Two of these wheels drive a 150 g classroom robot, so 2,000 a year are wanted, each carrying up to 20 N and 0.052 N·m. Measured from the wheel's middle plane, a 3 mm D shaft, 2.5 mm over its flat, enters from the inboard side and ends 1.77 mm outboard, while the motor's bracket begins 5.8 mm inboard. A rubber tyre 60 mm across and 8 mm wide, with a 49.5 mm bore and an inner groove 54.5 mm across and 2.2 mm wide, stretches over the rim, and an aluminium disc 19.5 mm across is glued to the hub by a 15.5 mm spigot, its back 2.2 mm outboard of the middle plane. The spigot's end is chamfered 0.3 mm and has a recess 12 mm across and 1.77 mm deep, with room for the boss round the shaft; the shaft's end stops on its floor.

At 2,000 a year a mould pays, and ABS is tough enough for crush ribs. The wheel is parted in its middle plane with 1° of draft each way, save on the shaft's bore, the spigot's seat and the tip of the rim's rib, which are short and straight, and gated on the rim's rib, where the tyre hides the mark.

The rim is 50.6 mm across with a 55.6 mm rib, 1.1 mm over the tyre's bore and groove, so the tyre grips and can't walk off sideways.

The shaft runs through a 6.4 mm long boss. Its flat takes the torque: 52 N·mm on a lever of about 0.75 mm is 70 N, or some 10 MPa on the half that bears. Two ribs, crushed by 0.12 mm, press the shaft's flat against the bore's.

A 1.6 mm web closes the 15.6 mm hub bore, and its outer face lies on the middle plane to seat the spigot. Hub and spokes are dished to 1.7 mm, so the disc stands 0.5 mm clear. Five pairs of 1.3 mm ribs form the spokes.

The model, in build123d:

```python
"""Wheel. The axis is z, the outer side +z."""

import math
from build123d import *

DRAFT = 1
SLOPE = math.tan(math.radians(DRAFT))
TYRE_W = 8
RIM_D, RIM_BORE, RIM_W = 50.6, 47.4, 7.6
BEAD_D, BEAD_W = 55.6, 2.2  # the rib that keeps the tyre on
SPOKES, SPOKE_T, SPOKE_DEPTH = 5, 1.3, 5.6
SPOKE_SPREAD_HUB, SPOKE_SPREAD_RIM = 5.4, 3.4  # between the two ribs of a spoke
HUB_D, HUB_BORE, HUB_WEB, HUB_FACE = 19, 15.6, 1.6, 1.7  # the web lies inboard of the middle plane
DISH_FLAT_D, DISH_D = 21, 42  # between these the spokes fall to the hub's face, clear of the disc
BOSS_D, BOSS_FROM, BOSS_TO = 6.4, -5, 1.4
BORE_PLAY, BORE_RIB_R, BORE_CRUSH = 0.1, 0.3, 0.12  # two crush ribs press the shaft's flat on the bore's
LEAD_IN, ROOT_R = 0.3, 0.4
SHAFT_D = 3
SHAFT_FLAT = 2.5
BASE = (Align.CENTER, Align.CENTER, Align.MIN)
SIDES = (1, -1)


def bead_profile(face, stretch=0):
    """Radius and z round the rim's seat and its rib, from one face to the other; drafted from the middle plane."""
    seat, tip, half = (RIM_D - stretch) / 2, (BEAD_D - stretch) / 2, BEAD_W / 2
    upper = [(seat - face * SLOPE, face), (seat - half * SLOPE, half), (tip - LEAD_IN, half), (tip, half - LEAD_IN)]
    return upper + [(r, -z) for r, z in reversed(upper)]


def bead_roots(section):
    """The two corners where the rib stands on the rim's seat."""
    return section.vertices().filter_by(lambda v: math.isclose(abs(v.Y), BEAD_W / 2)).sort_by(Axis.X)[:2]


def rib_roots(wheel):
    """The upright edges where the spokes' ribs meet the hub and the rim."""
    return [edge for edge in wheel.edges() if math.isclose(abs((edge @ 1).Z - (edge @ 0).Z), SPOKE_DEPTH / 2, abs_tol=0.01)]


def ribbed_bore():
    """For a 3 mm D shaft."""
    with BuildSketch() as section:
        Circle((SHAFT_D + BORE_PLAY) / 2)
        with Locations((0, SHAFT_FLAT - SHAFT_D / 2)):
            Rectangle(SHAFT_D, SHAFT_D, align=(Align.CENTER, Align.MIN), mode=Mode.SUBTRACT)
        with PolarLocations(SHAFT_D / 2 - BORE_CRUSH + BORE_RIB_R, 2, start_angle=215, angular_range=220):
            Circle(BORE_RIB_R, mode=Mode.SUBTRACT)
    return section.sketch


def spoke_rib(side):
    """One of a spoke's two ribs, from inside the hub's wall into the rim."""
    root = Vector(math.sqrt(((HUB_D + HUB_BORE) / 4) ** 2 - (SPOKE_SPREAD_HUB / 2) ** 2), side * SPOKE_SPREAD_HUB / 2)
    tip = Vector((RIM_D + RIM_BORE) / 4, side * SPOKE_SPREAD_RIM / 2)
    half, deep = SPOKE_T / 2, SPOKE_DEPTH / 2
    edge = half - deep * SLOPE
    with BuildPart() as rib:
        with BuildSketch(Plane(root, x_dir=Vector(0, 0, 1).cross(tip - root), z_dir=tip - root)):
            Polygon((half, 0), (edge, deep), (-edge, deep), (-half, 0), (-edge, -deep), (edge, -deep), align=None)
        extrude(amount=(tip - root).length)
    return rib.part


rim, web, deep = RIM_W / 2, HUB_WEB, SPOKE_DEPTH / 2
bore, hub, seat, boss = RIM_BORE / 2, HUB_D / 2, HUB_BORE / 2, BOSS_D / 2
ribs = [spoke_rib(side) for side in SIDES]
d_bore = ribbed_bore()
with BuildPart() as wheel:
    with BuildSketch(Plane.XZ) as ring:
        Polygon(*bead_profile(rim), (bore + rim * SLOPE, -rim), (bore, 0), (bore + rim * SLOPE, rim), align=None)
        fillet(bead_roots(ring), ROOT_R)
    revolve(axis=Axis.Z)
    with BuildSketch(Plane.XZ) as middle:
        Polygon((0, BOSS_FROM), (boss + BOSS_FROM * SLOPE, BOSS_FROM), (boss, -web), (seat, -web),
                (seat + rim * SLOPE, -rim), (hub - rim * SLOPE, -rim), (hub, 0), (hub - rim * SLOPE, rim), (seat, rim), (seat, 0),
                (boss, 0), (boss - BOSS_TO * SLOPE, BOSS_TO), (0, BOSS_TO), align=None)
        fillet(middle.vertices().filter_by(lambda v: v.X < hub - ROOT_R and -web - ROOT_R < v.Y < ROOT_R), ROOT_R)
    revolve(axis=Axis.Z)
    with PolarLocations(0, SPOKES):
        add(ribs)
    fillet(rib_roots(wheel), ROOT_R)
    # the dish in which the disc stands, and the lead-in for its spigot
    with BuildSketch(Plane.XZ):
        Polygon((seat - LEAD_IN, HUB_FACE - 2 * LEAD_IN), (seat + LEAD_IN, HUB_FACE), (DISH_FLAT_D / 2, HUB_FACE), (DISH_D / 2, deep),
                (DISH_D / 2, TYRE_W), (seat - LEAD_IN, TYRE_W), align=None)
    revolve(axis=Axis.Z, mode=Mode.SUBTRACT)
    extrude(d_bore, TYRE_W, both=True, mode=Mode.SUBTRACT)
    with Locations((0, 0, BOSS_FROM)):
        Cone(SHAFT_D / 2 + LEAD_IN, SHAFT_D / 2 + LEAD_IN - 1, 1, align=BASE, mode=Mode.SUBTRACT)

result = wheel.part
```
